- Hangs a gearmotor under a small robot's deck and takes the wheel's load. Needed: 2 a year.
- Datum: the mounting plane, and the gearbox's face, which stands upright.
- Above: four M4 screws, 9.3 and 40.3 mm inboard, ±18.5 mm fore and aft of the shaft.
- Motor: 37 mm across, lying inboard. Its shaft is level, 41 mm down, and 7 mm below the motor's middle.
- Motor face: boss 12 mm across and 6 high round the shaft; three M3 threads on a 31 mm circle about the motor's middle, one straight above it. Screws may enter 3 mm at most.
- Wheel: its middle is 28.7 mm outboard, its tyre starts at 14.2 mm and its hub at 6.7 mm; the floor is 79 mm down.
- Loads: 17 N standing, 50 N in a knock; 0.27 N m of torque.

A level face above and an upright face for the motor make an L, and stock angle is already that. I saw 50.8 mm of 50.8 x 50.8 x 3.2 mm aluminium angle and drill it in a jig; folding or milling would add work for the same shape.

A 50 N knock from below at the wheel, 27 mm from the middle of the wall, gives 1,350 N mm. At the shaft's height the boss hole and two countersunk holes leave 25.7 mm of width, or 44 mm³, so the stress is 31 MPa. The same knock sideways at the floor gives 50 x 79 = 3,950 N mm at the corner, on 87 mm³, or 46 MPa. Pushed inboard, the leg carries that moment on to the first two deck screws, whose holes leave 41.8 mm of width, or 71 mm³: 55 MPa. The angle is 6063-T6, which yields at about 170 MPa, so it holds three times over.

The boss drops into a 12.5 mm hole, which leaves 3.5 mm of metal below it. The leg ends 28 mm above the floor. The motor's holes are countersunk on the outside, so no heads stand out towards the tyre. An M3 x 6 screw then reaches 2.8 mm into the gearbox, just inside its limit.

The model, in build123d:

```python
"""Motor bracket. The outer corner lies along x; the deck's leg runs along +y, the motor's along +z.

In use +z points down. The wall's outer face is y = 0, and the gearbox's face is y = 3.2.
"""

import math
from build123d import *

DECK_Z = 82  # underside above the floor
M3_CLEAR, M4_CLEAR = 3.4, 4.5
M3_SINK = 6.3
WHEEL_D = 76
AXLE_Z = WHEEL_D / 2
ANGLE, ANGLE_T = 50.8, 3.2  # 2 x 2 x 1/8 inch angle, cut 2 inches long
SHIM_T = 3
BRACKET_Z = DECK_Z - SHIM_T
BRACKET_HOLES = [(x, y) for x in (-18.5, 18.5) for y in (12.5, 43.5)]  # along the leg, in from the corner
SHAFT_DROP = BRACKET_Z - AXLE_Z
BOSS_HOLE = 12.5
SHAFT_OFF = 7
MOTOR_RING = 31
MOTOR_SCREWS = [(MOTOR_RING / 2 * math.cos(math.radians(a)), SHAFT_OFF + MOTOR_RING / 2 * math.sin(math.radians(a))) for a in (90, 210, 330)]
FRONT = (-1, 0, 0)
LEFT = (0, -1, 0)


def aim(at, way, across=None):
    """The place of a piece whose z axis points along way."""
    return Plane(at, x_dir=across, z_dir=way).location


with BuildPart() as bracket:
    with BuildSketch(Plane.YZ):
        Polygon((0, 0), (ANGLE, 0), (ANGLE, ANGLE_T), (ANGLE_T, ANGLE_T), (ANGLE_T, ANGLE), (0, ANGLE), align=None)
    extrude(amount=ANGLE / 2, both=True)
    with Locations(*BRACKET_HOLES):
        Hole(M4_CLEAR / 2, 2 * ANGLE_T)
    with Locations(aim((0, 0, SHAFT_DROP), LEFT, FRONT)):
        Hole(BOSS_HOLE / 2, 2 * ANGLE_T)
        with Locations(*MOTOR_SCREWS):
            CounterSinkHole(M3_CLEAR / 2, M3_SINK / 2, 2 * ANGLE_T, 90)

result = bracket.part
```
